Where a mooring bollard passes through a buoy's 4 mm steel deck, the deck needs local reinforcement. The post is a 70 mm tube, square to the deck, and its foot is held by another plate about 160 mm below. Boats pull on it up to 268 mm above the deck, with snatches of 10 kN from any side. The reinforcement lies on the deck around the post, is wetted by the sea all year, and is needed 40 times a year.

With the pull 268 mm above the deck and the lower support 160 mm below, the deck must push back with 10 × (268 + 160) / 160 = 27 kN in its own plane. On 4 mm of plate that is 27,000 / (70 × 4) = 96 MPa of bearing against the post. A 10 mm doubler, welded to the post, takes the force at 27,000 / (70 × 10) = 39 MPa and passes it to the deck at its rim, 150 mm across, where the 4 mm plate bears 27,000 / (150 × 4) = 45 MPa.

It is a disc 150 mm across, laser cut from S235 so that it welds to deck and post like for like. Its rim gives 471 mm of weld to the deck, against 220 mm round the post alone. Being round, it serves pulls from every side and has no corner where a crack or rust could start.

The hole leaves 1.5 mm round the post, so that the weld bites below the disc's upper edge. It can't reach the root of a square slot 10 mm deep, and needn't: a 5 mm fillet all round has a throat of 3.5 mm, and takes the whole 27 kN at 27,000 / (220 × 3.5) = 35 MPa on average and about 70 MPa at its peak, where a fillet on S235 may bear some 200 MPa. Two nibs, a quarter turn apart, centre the disc on the post if it is held against both while it is tacked.

The model, in FreeCAD:

```python
"""Bollard doubler."""

import FreeCAD as App
import Part
from FreeCAD import Vector

touch = 0.1  # where one piece is clamped on another and fillet-welded
root_gap, nib_w, nib_angles = 1.5, 25, (90, 180)  # in the plating's butts and round what passes it; two nibs set the gap, and are dressed back where the fit comes up tight
bollard_d = 70
doubler_d = 150
doubler_t = 10
UP = Vector(0, 0, 1)


def nibs(d):
    """The two nibs of an opening, drawn as rays from its middle."""
    w = min(nib_w, d / 2)
    ray = Part.makeBox(d, w, 40, Vector(0, -w / 2, -20))
    return [ray.rotated(Vector(), UP, a) for a in nib_angles]


def round_opening(d):
    """The opening for a pipe or flange that stands square to the plate, with the root gap all round it."""
    base = Vector(0, 0, -20)
    opening = Part.makeCylinder(d / 2 + root_gap, 40, base)
    opening.rotate(Vector(), UP, nib_angles[0])  # the cylinder's seam falls in a nib
    for nib in nibs(d):
        opening = opening.cut(nib)
    return opening.fuse(Part.makeCylinder(d / 2 + touch, 40, base))


doubler = Part.makeCylinder(doubler_d / 2, doubler_t)
doubler = doubler.cut(round_opening(bollard_d)).removeSplitter()

result = doubler
Part.show(result)
```
